All cooling air for a spraying drone's electronics and eight motors enters through one opening in its belly, 48 x 22 mm, and this part keeps dust and droplets out of it. It lies in a slotted tray, 54 x 28 mm inside with 3 mm corners, whose floor is 4.2 mm below the belly's skin when the tray is screwed on. No air may slip round the edge. Operators rinse or replace it often, so it must be cheap and go in without care. Production takes 5,000 a year, plus spares.

Sealing and filtering can be one piece if the material is soft enough to be its own gasket. Open-cell foam does both, and costs little to throw away.

The sheet is 6 mm thick. Screwing on the tray squeezes its rim to 4.2 mm, by 30 percent, against the belly's skin. The rim overlaps the opening by 2.75 mm on every side, so air has to pass through foam. In the middle, over the opening, the foam stays free to swell and passes air more easily.

The outline is 53.5 x 27.5 mm with 3 mm corners. That is 0.25 mm smaller a side than the tray's mouth, so the foam drops in without buckling. Both faces are alike, and it can't be fitted wrongly. A steel-rule die cuts it from sheet, which needs almost no tooling at this volume.

The model, in OpenSCAD:

```openscad
// Air filter.

$fn = 96;

INTAKE_W = 54;
INTAKE_L = 28;
FILTER_SHEET = 6;

// A centred rectangle with corners of radius r.
module oblong(w, h, r) {
    offset(r = r)
        square([w - 2 * r, h - 2 * r], center = true);
}

linear_extrude(height = FILTER_SHEET)
    oblong(INTAKE_W - 0.5, INTAKE_L - 0.5, 3);
```
